- Passes a belt pulley's torque to a long tube inside a robot's forearm: 8.4 N m peak, up to 3,300 rpm.
- All places count forward along the axis from the rear face of its ball bearing, which is 40 x 52 x 7 mm.
- The pulley has a 50 mm bore with a 4 mm keyway and lies from 9 to 19 mm.
- From 24 to 87 mm a hollow shaft with a 42 mm bore turns around it at another speed. That shaft's own pulley starts at 20 mm, with a recess of 60 mm bore up to 24 mm.
- The tube, 30 mm thick, arrives from the front and ends at 48 mm. Its 4 mm key lies from 55 to 73 mm and stands 2 mm proud. The fitter can't see the front opening and must be able to pull the joint apart.
- A 28 mm coupling turns inside, from behind up to 46 mm.
- 400 pieces yearly.

The neighbours leave little wall, so this is turned steel, 42CrMo4, with only the bearing's seat ground. A straight 30 mm bore does two jobs: it holds the tube and clears the 28 mm coupling by 1 mm all round.

Outside, the front part is 40 mm, which runs with 1 mm of gap in the 42 mm shaft. The keyway is broached right through and leaves 2.8 mm of wall above it. That is enough, since the key's force is only 8.4 / 0.015 = 560 N.

At the front the bore opens from 30 to 37 mm over the last 6 mm. This cone catches the tube's end, so the joint can be pushed together blind and drawn apart again.

The pulley sits on a 50 mm seat with its own key, against a 56 mm collar, and is bonded there. A narrow 44 mm step between pulley and bearing is the shoulder for the inner ring. The hub is 81 mm long.

CAD program (build123d, mm):

```python
"""Bend hub. z runs forward along the axis; the bearing's rear face, from which the brief counts, lies at z = -123."""

import math
from typing import NamedTuple
from build123d import *

X = Vector(1, 0, 0)
Y = Vector(0, 1, 0)


def facing(way, x=0, y=0, z=0):
    """The plane through a point that looks that way."""
    return Plane((x, y, z), x_dir=Y if way.X else X, z_dir=way)


def polar(radius, angle):
    return radius * math.cos(math.radians(angle)), radius * math.sin(math.radians(angle))


class Screws(NamedTuple):
    """Like screws whose heads bear on seat; they pass through grip before their thread begins."""
    seat: Plane
    points: list
    m: int
    length: int
    grip: float

    @property
    def places(self):
        return [self.seat.location * Pos(*point) for point in self.points]

    @property
    def on_washers(self):
        thick = WASHERS[self.m][2]
        return self._replace(seat=self.seat.offset(thick), grip=self.grip + thick)


class Key(NamedTuple):
    width: int
    length: int
    sunk: float


class BeltDrive(NamedTuple):
    """Pulleys on the plane's origin and on its x axis, and a roller on an eccentric that stands on the plane and presses the belt's back."""
    plane: Plane
    teeth: tuple
    apart: int
    width: int
    length: int
    roller: tuple
    roller_d: int
    throw: float
    screw: int = 0

    @property
    def pivot(self):
        return self.roller[0] + self.throw, self.roller[1]

    @property
    def screws(self):
        high = self.width + 7
        return Screws(self.plane.offset(high), [self.pivot], 5, self.screw, high)


class Ground(float):
    """A diameter that is ground to size."""


LEAD = 0.5
SLIP = 0.04
BOND = 0.03
K5 = 0.01  # on the ground seat of a bearing
WASHERS = {8: (8.4, 16, 1.6), 10: (10.5, 20, 2), 12: (13, 24, 2.5), 16: (17, 30, 3)}  # ISO 7089, 300 HV
KEY3, KEY4, KEY4_LONG, KEY5 = Key(3, 10, 1.8), Key(4, 10, 2), Key(4, 18, 2), Key(5, 14, 3)  # DIN 6885
ELBOW_OFFSET = 110
FOREARM = 1025
REAR = -116
WRIST_CENTRES = 150
ROLL_MOTOR_ANGLE = 15
BEND_MOTOR_ANGLE = -18
LINE = facing(X, z=ELBOW_OFFSET)
ROLL_LINE, BEND_LINE = (LINE.shift_origin(LINE.from_local_coords(polar(WRIST_CENTRES, a))) for a in (ROLL_MOTOR_ANGLE, BEND_MOTOR_ANGLE))
BEND_BELT = BeltDrive(Plane(BEND_LINE.offset(REAR - 2).origin, x_dir=LINE.origin - BEND_LINE.origin, z_dir=X), (48, 60), WRIST_CENTRES, 9, 575, (63, 48), 44, 2)
BEND_PULLEY_X = (REAR + 2, REAR + 3 + BEND_BELT.width)
LINE_TUBE = 30
TUBE_END = 29.94
SHAFT_END = 15.94
TUBE_FROM = -75
TUBE_TO = FOREARM - 171
SHAFT_KEYS = (-88, FOREARM - 157)
TUBE_GAP = 25
TUBE_KEY = 16
HALF_TUBE = (TUBE_TO - TUBE_FROM - TUBE_GAP) / 2
FEATURES = []


def noted(kind, **sizes):
    """Keeps a machined feature's sizes for the piece's program."""
    FEATURES.append({"kind": kind, **sizes})


def spun(outline, plane=Plane.XY, at=((0, 0),), mode=Mode.ADD):
    """Revolves (radius, height) corners about the plane's normal."""
    solid = Solid.revolve(Face(Wire.make_polygon([(r, 0, z) for r, z in outline])), 360, Axis.Z)
    add([solid.moved(plane.location * Pos(*point)) for point in at], mode=mode)


def slab(plane, outline, start, end, radius=0, taper=0, mode=Mode.ADD):
    """Extrudes a polygon with round corners from start to end along the plane's normal."""
    with BuildSketch(plane.offset(start)) as sketch:
        area = sum(a[0] * b[1] - a[1] * b[0] for a, b in zip(outline, outline[1:] + outline[:1]))
        Polygon(*outline[::1 if area > 0 else -1], align=None)
        if radius:
            fillet(sketch.vertices(), radius)
    extrude(sketch.sketch, amount=end - start, taper=taper, mode=mode)


def box(x0, x1, y0, y1):
    return [(x0, y0), (x1, y0), (x1, y1), (x0, y1)]


def stepped(start, steps, way):
    """Corners of a turned contour from (diameter, end) steps; a pair of diameters is a cone. Edges that stand out are chamfered."""
    corners = []
    for d, end in steps:
        d0, d1 = d if isinstance(d, tuple) else (d, d)
        corners += [c for c in ((d0 / 2, start), (d1 / 2, end)) if c not in corners[-1:]]
        start = end
    ends = [(corners[0][0] - way * 9, corners[0][1]), *corners, (corners[-1][0] - way * 9, start)]
    out = []
    for before, (r, z), after in zip(ends, corners, ends[2:]):
        if not r:
            out.append((r, z))
        elif before[1] == z and way * (r - before[0]) >= 1.4 and after[0] == r and after[1] - z > 1.2:
            out += [(r - way * LEAD, z), (r, z + LEAD)]
        elif after[1] == z and way * (r - after[0]) >= 1.4 and before[0] == r and z - before[1] > 1.2:
            out += [(r, z - LEAD), (r - way * LEAD, z)]
        else:
            out.append((r, z))
    return out


def turned(start, outside, inside=()):
    """A piece of the lathe along z."""
    outer = stepped(start, outside, 1)
    inner = stepped(start, inside, -1) if inside else [(0, start), (0, outer[-1][1])]
    spun(outer + inner[::-1])
    noted("turn", outer=outer, inner=inner)
    for steps, corners in ((outside, outer), (inside, inner)):
        for d in (d for d, _ in steps if isinstance(d, Ground)):
            on = [k for k, (r, _) in enumerate(corners) if r == d / 2]
            noted("grind", d=d, start=corners[max(on[0] - 1, 0)][1], end=corners[min(on[-1] + 1, len(corners) - 1)][1], inside=corners is inner)


def key_seat(key, d, z):
    with BuildSketch(facing(X, d / 2 - key.sunk, 0, z)) as seat:
        SlotOverall(key.length, key.width, rotation=90)
    extrude(seat.sketch, amount=key.sunk + 1, mode=Mode.SUBTRACT)
    noted("key seat", key=key, d=d, z=z)


def keyway(width, reach, start, end):
    slab(Plane.XY, box(0, reach, -width / 2, width / 2), start, end, mode=Mode.SUBTRACT)
    noted("keyway", width=width, reach=reach, start=start, end=end)


def keyway_for(key, d, start, end):
    keyway(key.width, d / 2 + key.width - key.sunk + 0.2, start, end)


PULLEY_SEAT = 14
SEATS = {"roll pinion shaft": [(KEY5, 16 - SLIP, -94), (KEY5, 16 - SLIP, -12)], "roll shaft": [(KEY4, 50 - BOND, -90), (KEY4_LONG, 48 - BOND, 188)], "bend hub": [(KEY4, 50 - BOND, -109.5)],
         "bend tube": [(KEY4_LONG, TUBE_END, x) for x in (TUBE_KEY, HALF_TUBE - TUBE_KEY)], "flange shaft": [(KEY5, SHAFT_END, x) for x in SHAFT_KEYS],
         "bend pinion shaft": [(KEY4, 30 - BOND, -34)], "flange pinion shaft": [(KEY5, 16 - SLIP, -133), (KEY3, 10 - BOND, -20)], "bend cross shaft": [(KEY4, 30 - BOND, 33), (KEY4, 12 - BOND, 90)],
         "cross shaft": [(KEY3, 10 - BOND, 20), (KEY5, PULLEY_SEAT - SLIP, 74)], "flange input shaft": [(KEY3, 10 - BOND, 20), (KEY5, 16 - BOND, 49)]}


def key_seats(shaft):
    for seat in SEATS[shaft]:
        key_seat(*seat)


with BuildPart() as hub:
    turned(REAR - 7, [(Ground(40 + K5), REAR), (44, REAR + 1), (50 - BOND, BEND_PULLEY_X[1]), (56, BEND_PULLEY_X[1] + 3), (40, -42)], [(LINE_TUBE, -48), ((LINE_TUBE, LINE_TUBE + 7), -42)])
    keyway_for(KEY4, LINE_TUBE, REAR - 7, -42)
    key_seats("bend hub")

result = hub.part
```
